In a robot reducer, three of these shafts make two discs orbit and carry the discs' load into bearings. Heights count from the plane where the discs meet.

- Roller sets, 38 mm inside and 16.8 mm wide, run directly on the shaft at -8.5 and +8.5 mm, offset 2.3 mm to opposite sides.
- Washers, 25.4 mm bore, lie from 17 to 18.8 mm on both sides.
- Taper bearings, 25 mm bore, lie from 18.8 to 40.8 mm on both sides.
- A gear sits from 61.5 to 71.5 mm, between two 22 mm circlips. Its splined bore has 15 teeth, module 1.25, 25 degrees, 0.75 mm profile shift, and 19 mm minor and 22.4 mm major diameter. One spline tooth must point along the upper offset.
- In starts: 42 N m from the gear, 940 N at its 45 mm pitch radius, and up to 20 kN on one roller set with 1.4 kN on the other.
- 1,500 rpm, in grease.
- 15,000 a year.

The rollers use the shaft as their raceway, so 16MnCr5 is forged, turned, carburised and ground. The two 38 mm eccentrics stand back to back. A round groove 31 mm across separates them, inside both outlines, and lets the grinding wheel run out.

Each 25 mm journal has an undercut at its shoulder, which leaves 23.8 mm. With the bearing load taken at mid-width, (20 x 38.3 + 1.4 x 21.3) / 59.6 = 13.4 kN at 12 mm gives about 120 MPa there, and the gear adds about 20 MPa.

Below the spline the shaft narrows to 17 mm, just under the spline's root, so the hob can run out. In a start this neck sees 16 x 42,300 / (π x 17³) = 44 MPa in torsion, and 1,000 N x 20.7 mm gives 43 MPa in bending.

A 3 mm hole in the short end points toward the upper throw. Throws and spline are all clocked from it, so every shaft has the same timing. Centre holes in both ends hold the shaft on its main axis.

The part in build123d (millimetres):

```python
"""Crankshaft. Heights here count from 66 mm below the plane where the discs meet."""

import math
from build123d import *

GEAR_TEETH = 45
GEAR_WIDTH = 10
GEAR_Z = 127.5  # underside
SPLINE_MODULE, SPLINE_TEETH, SPLINE_SHIFT = 1.25, GEAR_TEETH // 3, 0.6
SPLINE_ANGLE = 25
SPLINE_D, SPLINE_EDGE = 22, 0.8
SPLINE_ROOT_R = SPLINE_MODULE * (SPLINE_TEETH - 2.5 + 2 * SPLINE_SHIFT) / 2
SPLINE_PLAY = 0.02  # off the shaft's teeth; both halves are carburised, and paired by their size over pins
ECCENTRICITY = 2.3
MID_Z = 66  # where the two discs meet; the taper bearings are symmetric about it
DISC_ROOM = 17
JOURNAL_D = 25
TAPER_WIDTH = 22
JOURNAL_GRIP = 0.015
ECCENTRIC_D = 38
WAIST_D, WAIST_T = 31, 2  # a round groove between the eccentrics, where the wheel runs out
WASHER_T = 1.8
CONE_H = DISC_ROOM + WASHER_T  # from the middle to a cone's back
CUP_H = CONE_H + TAPER_WIDTH  # and to a cup's back
CRANK_BOTTOM, CRANK_TOP = MID_Z - CUP_H, 142
NECK_D, NECK_Z, SPLINE_Z = 17, MID_Z + CUP_H + 1, 124.5  # the neck lets the hob run out
NECK_CONE, NECK_RAMP = 4, 3  # lengths of its two slopes
CRANK_EDGE = 0.5
INDEX_D, INDEX_R, INDEX_DEPTH = 3, 7.5, 6  # a hole in the short end, toward the upper throw: throws and spline are all clocked from it
UNDERCUT_R, UNDERCUT_DEPTH = 0.8, 0.6  # at each ground shoulder
CENTRE_HOLE_D, CENTRE_HOLE_ANGLE = 4, 60
CENTRE_HOLE_DEPTH = CENTRE_HOLE_D / 2 / math.tan(math.radians(CENTRE_HOLE_ANGLE / 2))
SHAFT_CLIP_GROOVE = 21
SHAFT_CLIP_SLOT = 1.3
HOLE_EDGE = 0.5
DRILL_POINT = 140


def polar(radius, angle):
    return radius * math.cos(math.radians(angle)), radius * math.sin(math.radians(angle))


def turned(*points):
    """A body of revolution about Z through (radius, z) points."""
    with BuildPart() as body:
        with BuildSketch(Plane.XZ):
            Polygon(*points, align=None)
        revolve(axis=Axis.Z)
    return body.part


def drilled(face_z, way, d, depth, edge, core=None, core_depth=None):
    """The room of a blind hole that enters a face at face_z and runs up (way 1) or down (-1); core is a thread's tap drill."""
    core, core_depth = core or d, core_depth or depth
    point = core / 2 / math.tan(math.radians(DRILL_POINT / 2))
    steps = [(d / 2, depth), (core / 2, depth)] if core < d else []
    section = [(0, 0), (d / 2 + edge, 0), (d / 2, edge), *steps, (core / 2, core_depth), (0, core_depth + point)]
    return turned(*[(r, face_z + way * h) for r, h in section])


def flank_angle(radius, module, teeth, pressure, play, shift=0):
    """Half the angle that an involute tooth fills at a radius."""
    pitch_r = module * teeth / 2
    base_r = pitch_r * math.cos(math.radians(pressure))
    involute = lambda r: math.tan(math.acos(base_r / r)) - math.acos(base_r / r)
    thickness = module * (math.pi / 2 + 2 * shift * math.tan(math.radians(pressure))) - play
    return math.degrees(thickness / (2 * pitch_r) + involute(pitch_r) - involute(max(radius, base_r)))


def toothed(module, teeth, pressure, root_r, tip_r, play, root_fillet=0, shift=0):
    """The outline of an involute wheel with a tooth on +X."""
    radii = (root_r, (root_r + tip_r) / 2, tip_r)
    halves = [flank_angle(r, module, teeth, pressure, play, shift) for r in radii]
    pitch = 360 / teeth
    with BuildSketch() as outline:
        with BuildLine():
            for k in range(teeth):
                rising = [polar(r, k * pitch - half) for r, half in zip(radii, halves)]
                falling = [polar(r, k * pitch + half) for r, half in zip(radii, halves)]
                ThreePointArc(*rising)
                ThreePointArc(rising[-1], polar(tip_r, k * pitch), falling[-1])
                ThreePointArc(*falling)
                ThreePointArc(falling[0], polar(root_r, (k + 0.5) * pitch), polar(root_r, (k + 1) * pitch - halves[0]))
        make_face()
        if root_fillet:
            fillet([v for v in outline.vertices() if math.hypot(v.X, v.Y) < radii[1]], root_fillet)
    return outline.sketch


SHAFT_GROOVES = [GEAR_Z - SHAFT_CLIP_SLOT, GEAR_Z + GEAR_WIDTH]  # their lower walls


def crank_seat(radius, shoulder_z, end_z, edge):
    """A ground journal of the crank from a shoulder to its chamfered end, with an undercut at the shoulder."""
    way, floor_r = math.copysign(1, end_z - shoulder_z), radius - UNDERCUT_DEPTH
    with BuildPart() as body:
        with BuildSketch(Plane.XZ):
            Polygon((0, shoulder_z), (floor_r + UNDERCUT_R, shoulder_z), (radius, shoulder_z + way * UNDERCUT_R),
                    (radius, end_z - way * edge), (radius - edge, end_z), (0, end_z), align=None)
            with Locations((floor_r + UNDERCUT_R, shoulder_z + way * UNDERCUT_R)):
                Circle(UNDERCUT_R, mode=Mode.SUBTRACT)
        revolve(axis=Axis.Z)
    return body.part


journal_r, throw_r, spline_r, neck_r = (JOURNAL_D + JOURNAL_GRIP) / 2, ECCENTRIC_D / 2, SPLINE_D / 2, NECK_D / 2
with BuildPart() as crank:
    with BuildSketch(Plane.XZ):
        with Locations(((WAIST_D + WAIST_T) / 2, MID_Z)):
            Rectangle((WAIST_D + WAIST_T) / 2, WAIST_T, align=(Align.MAX, Align.CENTER))
            Circle(WAIST_T / 2, mode=Mode.SUBTRACT)
    revolve(axis=Axis.Z)
    for way, end_z in ((-1, CRANK_BOTTOM), (1, NECK_Z)):
        section = [(0, WAIST_T / 2), (throw_r, WAIST_T / 2), (throw_r, DISC_ROOM - CRANK_EDGE), (throw_r - CRANK_EDGE, DISC_ROOM), (0, DISC_ROOM)]
        with Locations((way * ECCENTRICITY, 0)):  # the upper eccentric points along +X, as a spline tooth does
            add(turned(*[(r, MID_Z + way * h) for r, h in section]))
        add(crank_seat(journal_r, MID_Z + way * DISC_ROOM, end_z, CRANK_EDGE))
    add(turned((0, NECK_Z), (journal_r - CRANK_EDGE, NECK_Z), (neck_r, NECK_Z + NECK_CONE), (neck_r, SPLINE_Z - NECK_RAMP), (spline_r, SPLINE_Z),
               (spline_r, CRANK_TOP - SPLINE_EDGE), (spline_r - SPLINE_EDGE, CRANK_TOP), (0, CRANK_TOP)))
    with BuildSketch(Plane.XY.offset(SPLINE_Z - NECK_RAMP)):
        Circle(journal_r)
        add(toothed(SPLINE_MODULE, SPLINE_TEETH, SPLINE_ANGLE, SPLINE_ROOT_R, spline_r + 0.3, SPLINE_PLAY, shift=SPLINE_SHIFT), mode=Mode.SUBTRACT)
    extrude(amount=CRANK_TOP - SPLINE_Z + NECK_RAMP, mode=Mode.SUBTRACT)
    for z in SHAFT_GROOVES:
        add(turned((SHAFT_CLIP_GROOVE / 2, z), (journal_r, z), (journal_r, z + SHAFT_CLIP_SLOT), (SHAFT_CLIP_GROOVE / 2, z + SHAFT_CLIP_SLOT)), mode=Mode.SUBTRACT)
    for end_z, way in ((CRANK_BOTTOM, 1), (CRANK_TOP, -1)):
        add(turned((0, end_z), (CENTRE_HOLE_D / 2, end_z), (0, end_z + way * CENTRE_HOLE_DEPTH)), mode=Mode.SUBTRACT)
    with Locations((INDEX_R, 0)):
        add(drilled(CRANK_BOTTOM, 1, INDEX_D, INDEX_DEPTH, HOLE_EDGE / 2), mode=Mode.SUBTRACT)

result = crank.part
```
